Behind a robot joint's motor sit a brake and two encoders, and behind those a drive board that sheds about 10 W. The part covers the first, cools the second into the motor can, and centres a cable tube's bearing. Datum is the can's rear face; the can is 103 mm across. Brake and encoders fill 94 mm diameter up to z = 37.5. Three M4 posts end at z = 38 on a 92 mm circle, at 90°, 210° and 330°. The bearing, 27 mm across and 4 wide, ends at z = 44.5. The board stands on four M4 studs on the same circle at 45°, 135°, 225° and 315°. Leads already in place come out at 180° (motor, 17 mm wide, at the can), 270° (z = 6), 240° and 300° (z = 25). Motor leads turn up outside 112 mm diameter. 600 a year.

A cup does all three jobs, so I turn it from 6061-T6 bar, which conducts well. Drilling and notching follow.

The skirt slips 12 mm over the can with 0.05 mm of play on the radius, filled with thermal paste. That centres the bearing and carries the heat. The wall is 1.95 mm thick; with the notches taken off, 10 W along 38 mm of it drops only about 4 K.

The lid is 6 mm thick. It holds the M4 threads for the board's studs, three countersunk holes for the posts' screws, whose heads stay under the board, and the bearing seat with a small lip.

The leads are there before the cup goes on, so closed holes would not work. Each small lead has a 10 mm hole joined to the rim by an 8 mm slot; the narrower slot keeps a slit grommet in the hole. The motor's leads get a 20 mm notch.

CAD program (CadQuery, mm):

```python
"""Elbow heat sink. z = 0 is the joint's output face; the motor can's rear face, the brief's datum, lies at z = 146."""

import cadquery as cq

CLEARANCE = {2: 2.4, 3: 3.4, 4: 4.5, 5: 5.5, 6: 6.6, 8: 9, 10: 11, 12: 13.5}
SUNK_HEAD = 2.24  # x d, ISO 10642
BEARING_TIGHT = 0.006
LEAD = 0.5  # lead-in chamfer
PILLAR_ANGLES, POST_ANGLES = (45, 135, 225, 315), (90, 210, 330)  # pillars carry board, rack and cap; posts carry the heat sink
PORTS = {"motor encoder": 240, "brake": 270, "output encoder": 300}  # read heads, leads and plugs
LEAD_WAY = 10

tube_bearing_size = (10, 13.5, 4)
brake = (23, 47, 22)
pillar, pillar_r, pillars = 4, 46, (38, 12, 8)
lid, skirt = 6, 12
lead_slot, lead_slit = 20, 8
can_r, can_end = 51.5, 146

# the stack along z
brake_end = can_end + brake[2]
lid_z = can_end + pillars[0]
lid_end = lid_z + lid
tube_end = lid_end + 0.5
rim = can_end - skirt


def chamfered(points):
    """A polygon whose corners (a, b, c) are broken by c."""
    out = []
    for before, point, after in zip([points[-1], *points], points, [*points[1:], points[0]]):
        corner = cq.Vector(*point[:2])
        if len(point) == 2:
            out.append(point)
        else:
            out += [(corner + (cq.Vector(*other[:2]) - corner).normalized() * point[2]).toTuple()[:2] for other in (before, after)]
    return out


SINK_WALL, SINK_PLAY, SINK_NOTCH = 2, 0.05, 8  # the notch for the motor's leads ends so far above the can


def heat_sink_section():
    """A cup over brake and encoders. Its skirt slips over the motor can on thermal paste: that centres the cable tube's bearing, and leads the board's heat to the housing."""
    inner, outer = can_r + SINK_PLAY, can_r + SINK_WALL
    _, seat, width = tube_bearing_size
    seat, lip = seat - BEARING_TIGHT, seat - 1
    return [(inner, rim, LEAD), (outer, rim, 0.3), (outer, lid_end, 1), (seat, lid_end, 0.3), (seat, tube_end - width), (lip, tube_end - width), (lip, lid_z), (inner, lid_z)]


def lead_heights():
    """Where the leads of brake and read heads start."""
    return {port: can_end + 6 if port == "brake" else brake_end + 3 for port in PORTS}


def sink_notches():
    """Angle, width and end of each notch in the heat sink's skirt."""
    return [(180, lead_slot, can_end + SINK_NOTCH), *[(PORTS[port], lead_slit, z - LEAD_WAY / 4) for port, z in lead_heights().items()]]


post_sink = SUNK_HEAD * pillar + 0.3


def heat_sink():
    """Every lead's way is open to the rim, so that the cup slides on past the leads. The slit grommets go in afterwards."""
    cup = (
        cq.Workplane("XZ")
        .polyline(chamfered(heat_sink_section()))
        .close()
        .revolve(360, (0, 0, 0), (0, 1, 0))
        .copyWorkplane(cq.Workplane("XY", origin=(0, 0, lid_end)))
        .polarArray(pillar_r, POST_ANGLES[0], 360, len(POST_ANGLES))
        .cskHole(CLEARANCE[pillar], post_sink, 90)
        .polarArray(pillar_r, PILLAR_ANGLES[0], 360, len(PILLAR_ANGLES))
        .hole(pillar)
    )
    for port, z in lead_heights().items():
        way = cq.Workplane("YZ", origin=(can_r - 1, 0, z)).circle(LEAD_WAY / 2).extrude(SINK_WALL + 2)
        cup = cup.cut(way.rotate((0, 0, 0), (0, 0, 1), PORTS[port]))
    for angle, width, end in sink_notches():
        notch = cq.Workplane("XY", origin=(can_r, 0, rim)).box(4 * SINK_WALL, width, end - rim, centered=(True, True, False))
        cup = cup.cut(notch.rotate((0, 0, 0), (0, 0, 1), angle))
    return cup


result = heat_sink()
```
